- Forward length of the bottom of a 2.2 m planing survey boat. Datum: transom x = 0, bow negative; port y negative; z up.
- Runs from x = -2155 to -570. The stern length tucks inside its last 40. A fender covers its bow end.
- A deck skirt comes down outside it, with its inner face 385 from the centreline aft of x = -800. The upper rim follows a straight line from z = 100 aft to z = 180 at the bow.
- An M42 through-hull stands square to the bottom at x = -1168, y = -98, in a 42.5 hole.
- Inside, webs support it at y = 0, ±150 and ±268 aft of x = -1102, and cross plates at x = -1240, -1348, -1453, -1560, -1688 and -1828. The widest gap under the batteries is 142.
- Slamming pressure: 10 kPa.
- Salt water, sun, knocks.
- 40 a year.

Forty a year suits a simple forming tool, so this is one sheet of ASA, vacuum-formed to a wall of 3 mm, trimmed on a router and painted. The formed skin has about a quarter more area than its plan, so a 3 mm sheet would thin to 2.4 on average. It starts at 4 mm, which leaves about 3.2.

On the 142 gap, 10 kPa gives 0.01 x 142² / (2 x 3²) = 11 MPa. Ahead of the last cross plate the bottom is about 220 wide and could see 27 MPa, which is the place to test. The draw is also deepest there, so measure the wall of the first forming: at 2.5 mm the stress would be 39 MPa.

The bottom is a V with a hard chine, about 13 degrees aft and 34 degrees at x = -1700, so that the bow cuts in softly. A small strake runs half way up each side. Keel edges and chine are rounded 9 outside, which the sheet can follow. The upright flange leans out by 1.2 degrees, so it leaves the tool and leaves a wedge for adhesive under the skirt.

The rim lies in one tilted plane, so it is trimmed in a single flat cut. The sounder's hole is drilled afterwards, square to the skin.

The part in CadQuery (millimetres):

```python
"""Fore hull, in its own frame: the origin is on the centreline at the rim's aft end (x = -570, z = 100 in the boat), and the rim lies in z = 0, tilted 2.9 degrees from the boat's level. Both ends are cut square to the rim."""

import math
import cadquery as cq

LENGTH = 2200
SKIN = 3
BOND = 0.12
LAP_GAP = 0.8  # from the top of the hull's flange to the deck's skirt; their drafts open it downward, and a bead fills it
HALF_BEAM, SHOULDER_X, STEM_HALF = 388, -800, 8  # parallel aft of the shoulder, a parabola ahead of it
CHINE_Z, CHINE_RISE_X, CHINE_STEM_Z = 72, -960, 155
TUMBLEHOME, FLANGE_DRAFT = 1.5, 1.2
KEEL_LINE = [(-2180, 66, 9), (-2140, 34, 9), (-2100, 15, 9), (-2040, -1, 9), (-1880, -17, 9), (-1700, -27, 9), (-1450, -35, 9), (-1200, -33, 12), (-900, -17, 50), (-660, -1, 91), (-620, 0, 94)]  # x, z, half width of the keel flat
BILGE_R, CHINE_DROP = 9, 4
STRAKE_AT, STRAKE_W = 0.5, 0.05  # shares of the bottom's width
STRAKE_LINE = [(-2180, 0.1), (-1750, 0.1), (-1400, 0.9), (-620, 0.9)]  # how level the strake's underside lies
FLANGE_AFT_Z, FLANGE_STEM_Z = 100, 180  # top of the hull's bonding flange
NOSE_X = -2155  # the skins end inside the fender
HULL_SEAM_X = -570


def blend(rows, x, column=1):
    """The value at x on a fair curve that runs through the rows and never overshoots them."""
    x = min(max(x, rows[0][0]), rows[-1][0])
    rates = [(b[column] - a[column]) / (b[0] - a[0]) for a, b in zip(rows, rows[1:])]
    slopes = [rates[0], *(2 * p * q / (p + q) if p * q > 0 else 0 for p, q in zip(rates, rates[1:])), 0]
    k = max(i for i, row in enumerate(rows[:-1]) if row[0] <= x)
    h = rows[k + 1][0] - rows[k][0]
    t = (x - rows[k][0]) / h
    return (1 + 2 * t) * (1 - t) ** 2 * rows[k][column] + t * (1 - t) ** 2 * h * slopes[k] + t * t * (3 - 2 * t) * rows[k + 1][column] + t * t * (t - 1) * h * slopes[k + 1]


def tan(degrees):
    return math.tan(math.radians(degrees))


def side_y(x, z, inset=0.0):
    """Half breadth of the topsides, or of a face that lies inset inside them."""
    u = max(SHOULDER_X - x, 0) / (LENGTH + SHOULDER_X)
    taper = 2 * (HALF_BEAM - STEM_HALF) * u / (LENGTH + SHOULDER_X)
    return round(HALF_BEAM - (HALF_BEAM - STEM_HALF) * u * u - inset * math.hypot(1, taper), 4) - (z - CHINE_Z) * tan(TUMBLEHOME)


def chine_z(x):
    return CHINE_Z + (CHINE_STEM_Z - CHINE_Z) * max(CHINE_RISE_X - x, 0) / (LENGTH + CHINE_RISE_X)


FLANGE_SLOPE = (FLANGE_STEM_Z - FLANGE_AFT_Z) / (HULL_SEAM_X - NOSE_X)


def flange_z(x):
    return FLANGE_AFT_Z + FLANGE_SLOPE * max(HULL_SEAM_X - x, 0)


def hull_lines(x):
    """Half a section of the bottom's outside as (y, z): keel flat, strake, chine and the flange, run on 30 above its top."""
    keel_z, keel_y = blend(KEEL_LINE, x), blend(KEEL_LINE, x, 2)
    top, chine = flange_z(x), chine_z(x) - CHINE_DROP
    top_y = side_y(x, top, SKIN + LAP_GAP)
    chine_y = top_y - (top - chine) * tan(FLANGE_DRAFT)
    run, rise = chine_y - keel_y, chine - keel_z
    outer = (keel_y + run * (STRAKE_AT + STRAKE_W), keel_z + rise * (STRAKE_AT + STRAKE_W / 2))
    inner = (keel_y + run * STRAKE_AT, outer[1] - rise * STRAKE_W * (1 - blend(STRAKE_LINE, x)))
    return [(0, keel_z), (keel_y, keel_z), inner, outer, (chine_y, chine), (top_y + 30 * tan(FLANGE_DRAFT), top + 30)]


def hull_points(x, inset):
    """The same as (y, z, corner radius), moved inward by inset square to the skin."""
    here, aft, fore = hull_lines(x), hull_lines(x + 2), hull_lines(x - 2)
    normals = [cq.Vector(a[1] - b[1], b[0] - a[0]).normalized() for a, b in zip(here, here[1:])]
    out = []
    for k in range(1, len(here)):
        lean = (cq.Vector(*aft[k]) - cq.Vector(*fore[k])) * 0.25
        m, n = normals[k - 1], normals[min(k, len(normals) - 1)]
        dm, dn = (inset * math.hypot(1, lean.dot(v)) for v in (m, n))
        if k in (1, 4):
            det = m.x * n.y - m.y * n.x
            shift = cq.Vector((dm * n.y - dn * m.y) / det, (dn * m.x - dm * n.x) / det)
        else:
            shift = (m + n) * ((dm + dn) / 2 / (1 + m.dot(n)))
        out.append((here[k][0] + shift.x, here[k][1] + shift.y, max(BILGE_R - inset, 2) if k in (1, 4) else 0))
    return out


def both_sides(half):
    return half + [(-y, z, r) for y, z, r in reversed(half)]


def station(half, x):
    """The closed section at x through (y, z, corner radius) and its mirror image."""
    points = both_sides(half)
    path = []
    for before, (y, z, r), after in zip(points[-1:] + points[:-1], points, points[1:] + points[:1]):
        p = cq.Vector(y, z)
        if r:
            a, b = (cq.Vector(*before[:2]) - p).normalized(), (cq.Vector(*after[:2]) - p).normalized()
            angle = math.acos(max(-1, min(1, a.dot(b)))) / 2
            reach = r / math.tan(angle)
            corner = [p + a * reach, p + (a + b).normalized() * (r / math.sin(angle) - r), p + b * reach]
        else:
            corner = [p]
        path.append([(v.x, v.y) for v in corner])

    section = cq.Workplane("YZ", origin=(x, 0, 0)).moveTo(*path[0][0])
    for k, corner in enumerate(path):
        if k > 0:
            section = section.lineTo(*corner[0])
        if len(corner) == 3:
            section = section.threePointArc(corner[1], corner[2])
    return section.close().val()


FORE_STATIONS = [-2180, -2160, -2140, -2115, -2085, -2045, -1990, -1920, -1840, -1750, -1660, -1570, -1480, -1390, -1300, -1210, -1120, -1040, -960, -890, -820, -760, -700, -655, -620, -590, -565, -540]


def fore_hull_body(inset):
    return cq.Solid.makeLoft([station(hull_points(x, inset), x) for x in FORE_STATIONS])


def between(first, last, low, high):
    return cq.Workplane("XY", origin=(first, -500, low)).box(last - first, 1000, high - low, centered=False)


PAYLOAD_X = -1168
SOUNDER_Y = -98
SOUNDER_HOLE = 42.5
FORE_HULL_AT = cq.Location((HULL_SEAM_X, 0, FLANGE_AFT_Z), (0, math.degrees(math.atan(FLANGE_SLOPE)), 0))  # its rim is its own z = 0


def bottom_z(x, y):
    """The height of the bottom's outside between keel flat and strake."""
    _, keel, strake, *_ = hull_lines(x)
    return keel[1] + (strake[1] - keel[1]) * (abs(y) - keel[0]) / (strake[0] - keel[0])


def on_bottom(x, y):
    """The plane of a fitting there: its z points into the boat."""
    along, across = bottom_z(x + 1, y) - bottom_z(x - 1, y), bottom_z(x, y + 1) - bottom_z(x, y - 1)
    return cq.Plane(origin=(x, y, bottom_z(x, y)), xDir=(2, 0, along), normal=(-along, -across, 2))


SOUNDER_AT = on_bottom(PAYLOAD_X, SOUNDER_Y)

to_rim = FORE_HULL_AT.inverse
outside = cq.Workplane(obj=fore_hull_body(0).moved(to_rim))
inside = cq.Workplane(obj=fore_hull_body(SKIN).moved(to_rim))
sounder_hole = cq.Workplane(SOUNDER_AT).circle(SOUNDER_HOLE / 2).extrude(2 * SKIN, both=True)

hull = (
    outside
    .intersect(between(NOSE_X - HULL_SEAM_X - 2, -2 * BOND, -300, 0))
    .cut(inside)
    .cut(cq.Workplane(obj=sounder_hole.val().moved(to_rim)))
)

result = hull
```
